- The plain bearing through which a leg's rod slides. 12 a year.
- Datum: the inner end of its seat; heights count outward.
- The seat is a 150 mm bore, 120 mm deep, in an aluminium housing. A ring groove in it, 90 mm up, is filled from a grease nipple.
- The rod is hard chromed and exactly 140 mm across, because its wiper needs that size.
- The rod slides at up to 1 m/s and twists a little.
- Side load up to about 6 kN with the leg far out.
- Dust is wiped off outside. 15 to 30 °C.

At 6 kN the pressure is only 6,000/(140 × 120) = 0.36 MPa, so length serves guidance more than strength, and I use the seat's full 120 mm. Phosphor bronze runs well on hard chrome with grease, and cast tube wastes little of it.

The rod's size is fixed, so the running play has to come from the bush. It is turned 150.08 mm outside and pressed in with 0.08 mm of interference. Its bore starts at 140.23 mm and closes by only about 0.06 mm, because the aluminium housing stretches by the rest. That leaves about 0.17 mm of play on the diameter.

Grease has to cross a wall of 5 mm. Four 4 mm holes, level with the housing's groove, lead to a shallow groove in the bore, and the moving rod spreads the grease from there. The groove's sloping flanks leave no sharp edge against the chrome. Chamfers of 1 mm at both ends help the bush into its seat.

The model, in FreeCAD:

```python
"""Guide bush."""

import math

import FreeCAD as App
import Part
from FreeCAD import Vector

SHRUNK = 0.08
LEAD_IN = 1
GLAND_Z = 2680
BREATHER_Z = 2650
RELIEF_DEPTH = 1
RELIEF_RAMP = 3
GROOVE_W = 6
ROD_D = 140
ROD_PLAY = 0.15
BUSH_D = 150
BUSH_L = 120
BUSH_HOLE = 4

BUSH_GROOVE_Z = BREATHER_Z - GLAND_Z + BUSH_L
BUSH = (ROD_D + ROD_PLAY + SHRUNK, BUSH_D + SHRUNK, BUSH_L, LEAD_IN)  # the rod has the ISO 3320 size that its wiper asks, so the play is in the bush


def make_guide_bush():
    """Its bore closes by about 0.06 as it is pressed in, and stays about 0.02 wider than the rod's size plus ROD_PLAY. Four holes feed a grease groove, from which the rod wets the rest."""
    bore, outside, height, edge = BUSH
    inner, outer = bore / 2, outside / 2
    floor, mouth = GROOVE_W / 2, GROOVE_W / 2 + RELIEF_RAMP

    # Half section, with the shallow groove with sloping flanks in the bore
    outline = [
        (inner + edge, 0),
        (outer - edge, 0),
        (outer, edge),
        (outer, height - edge),
        (outer - edge, height),
        (inner + edge, height),
        (inner, height - edge),
        (inner, BUSH_GROOVE_Z + mouth),
        (inner + RELIEF_DEPTH, BUSH_GROOVE_Z + floor),
        (inner + RELIEF_DEPTH, BUSH_GROOVE_Z - floor),
        (inner, BUSH_GROOVE_Z - mouth),
        (inner, edge),
    ]
    points = [Vector(r, 0, z) for r, z in outline]
    section = Part.Face(Part.makePolygon(points + points[:1]))
    bush = section.revolve(Vector(0, 0, 0), Vector(0, 0, 1), 360)

    # Plain holes, from the axis out through the wall
    holes = []
    for k in range(4):
        angle = math.radians(45 + 90 * k)
        outward = Vector(math.cos(angle), math.sin(angle), 0)
        holes.append(Part.makeCylinder(BUSH_HOLE / 2, BUSH_D, Vector(0, 0, BUSH_GROOVE_Z), outward))
    for hole in holes:
        bush = bush.cut(hole)
    return bush


result = make_guide_bush()
Part.show(result)
```
